Under a mower's engine a steel pedestal, 320 mm wide with 5 mm side walls, stands 40 mm above the deck and is open at the rear, where a mechanic reaches the generator belt; this part shuts that opening against clippings and fingers, and comes off often. The pedestal's top has two M6 threads, 100 mm either side of the middle and 10 mm in front of its rear edge, and a sliding plate on it comes back to 21 mm from that edge. Rain runs in from above, and 300 are needed a year.

Nothing loads this part but flying clippings, so 2 mm DC01 with one fold does the work. A 24 mm flange lies on the pedestal's top and takes the two screws in 6.6 mm holes. It reaches 20 mm in from the rear edge, just short of the sliding plate. The other leg hangs down 2 mm behind the pedestal, 310 mm wide like the opening, and stops 3 mm above the deck so that rain can run out. With both screws on top, the mechanic sees them and pulls the cover straight back. Laser cutting and one bend need no tool of their own. It is powder coated.

The model, in CadQuery:

```python
"""Belt cover. Its origin lies on the deck's top, midway across the pedestal and 385 in front of the pedestal's rear edge; y points forward, z up."""

import cadquery as cq

CLEAR = {4: 4.5, 5: 5.5, 6: 6.6, 8: 9, 10: 11, 12: 13.5, 16: 17.5}
PEDESTAL_W = 320
PEDESTAL_H = 40
PEDESTAL_T = 5
PEDESTAL_Y = (-385, 150)
BELT_COVER_T, BELT_COVER_SCREWS = 2, [(x, PEDESTAL_Y[0] + 10) for x in (-100, 100)]

half, rear, top = PEDESTAL_W / 2 - PEDESTAL_T, PEDESTAL_Y[0] - 2 * BELT_COVER_T, PEDESTAL_H + BELT_COVER_T
inner = 2  # inner radius of the bend

cover = (
    cq.Workplane("YZ")
    .polyline([
        (rear + 24, top),
        (rear, top),
        (rear, 3),
        (rear + BELT_COVER_T, 3),
        (rear + BELT_COVER_T, top - BELT_COVER_T),
        (rear + 24, top - BELT_COVER_T),
    ])
    .close()
    .extrude(half, both=True)
    .edges("<Y and >Z")
    .fillet(inner + BELT_COVER_T)
    .edges(cq.selectors.NearestToPointSelector((0, rear + BELT_COVER_T, top - BELT_COVER_T)))
    .fillet(inner)
)

screw_holes = (
    cq.Workplane("XY", origin=(0, 0, PEDESTAL_H))
    .pushPoints(BELT_COVER_SCREWS)
    .circle(CLEAR[6] / 2)
    .extrude(BELT_COVER_T)
)
cover = cover.cut(screw_holes)

result = cover
```
